- Connects a suction rotor's acetal plate to its steel shaft, under water. 30 a year.
- Datum: z = 0 at the shaft's shoulder; the free end points down.
- Shaft: 9.97 diameter, 13.3 long below the shoulder, with a 6-32 thread in its end. Parallel key 3 x 3 x 10, centred at z −6.5, in a seat 1.8 deep.
- An end screw with a 15.9 washer must clamp the hub on the shoulder.
- Rotor plate: 4 thick, back at z 0, bore 17; four countersunk M3 screws from above, on a 28 circle at 45°.
- Vanes under the plate begin at radius 31.
- Loads: 1.55 N m; 120 N pulling the plate down.
- Room: 23 mm below the shoulder, with washer and screw head.
- Sea water; the rotor comes off for service.

The key decides the material. At a radius of 5.6 mm, 1.55 N m is 277 N. Borne directly in the 4 mm acetal plate, that would be 277/(4 × 1.2) = 58 MPa, close to acetal's yield. In a steel hub the key's straight 7 mm all bears, at 33 MPa. So a small 316 hub takes the key and spreads the torque to the plate.

It is turned, then the 3 mm keyway is broached through. At 13.5 mm it is 0.2 mm longer than the shaft's end, so the screw clamps the hub and not the shaft.

A spigot of 16.95 mm centres the plate, which rests on a flange 38 mm across and 4 mm thick. The suction presses the plate on this flange, so the screws do not carry that load. With all 120 N at the rim, the flange's root sees 6 × 120 × 10.5/(53 × 4²) = 9 MPa. The four screws share the torque at 28 N each, in M3 threads tapped through the flange.

The model, in CadQuery:

```python
"""Rotor hub. Takes the key in steel, and drives the rotor plate, which lies on its flange, by four screws; z = 0 at the shaft's shoulder."""

import math
import cadquery as cq

M3 = (3, 0.5, 2.5)
EDGE = 0.5  # broken edges and lead-ins
ROTOR_T = 4
ROTOR_HUB_D, ROTOR_HUB_H, ROTOR_BORE, ROTOR_FLANGE_D, ROTOR_FLANGE_T, ROTOR_PCD = 17, 13.5, 10, 38, 4, 28
KEY_W = 3
KEY_HUB_DEEP = 1.4


def polar(radius, angle):
    return radius * math.cos(math.radians(angle)), radius * math.sin(math.radians(angle))


def ring_of(diameter, count, first=0):
    return [polar(diameter / 2, first + k * 360 / count) for k in range(count)]


def half_section(points):
    """Half section of a turned piece, from (diameter, z) points."""
    return cq.Workplane("XZ").polyline([(d / 2, z) for d, z in points]).close()


ROTOR_SCREWS = ring_of(ROTOR_PCD, 4, 45)
ROTOR_FLANGE_Z = -ROTOR_T - ROTOR_FLANGE_T
ROTOR_SPIGOT = [(ROTOR_HUB_D - 1, 0), (ROTOR_HUB_D - 0.05, -EDGE), (ROTOR_HUB_D - 0.05, -ROTOR_T), (ROTOR_FLANGE_D - 2 * EDGE, -ROTOR_T), (ROTOR_FLANGE_D, -ROTOR_T - EDGE)]
ROTOR_BOSS = [(ROTOR_HUB_D - 2 * EDGE, -ROTOR_HUB_H), (ROTOR_HUB_D, EDGE - ROTOR_HUB_H), (ROTOR_HUB_D, ROTOR_FLANGE_Z), (ROTOR_FLANGE_D - 2 * EDGE, ROTOR_FLANGE_Z),
              (ROTOR_FLANGE_D, ROTOR_FLANGE_Z + EDGE)]
ROTOR_HUB_BORE = [(ROTOR_BORE + 0.6, 0), (ROTOR_BORE, -0.3), (ROTOR_BORE, -ROTOR_HUB_H)]

hub = half_section(ROTOR_SPIGOT + ROTOR_BOSS[::-1] + ROTOR_HUB_BORE[::-1]).revolve(360, (0, 0, 0), (0, 1, 0))
keyway = cq.Workplane("XY", origin=(0, 0, -ROTOR_HUB_H)).box(ROTOR_BORE / 2 + KEY_HUB_DEEP, KEY_W, ROTOR_HUB_H, centered=(False, True, False))
screw_holes = cq.Workplane("XY").pushPoints(ROTOR_SCREWS).circle(M3[0] / 2).extrude(-ROTOR_HUB_H)

result = hub.cut(keyway).cut(screw_holes)
```
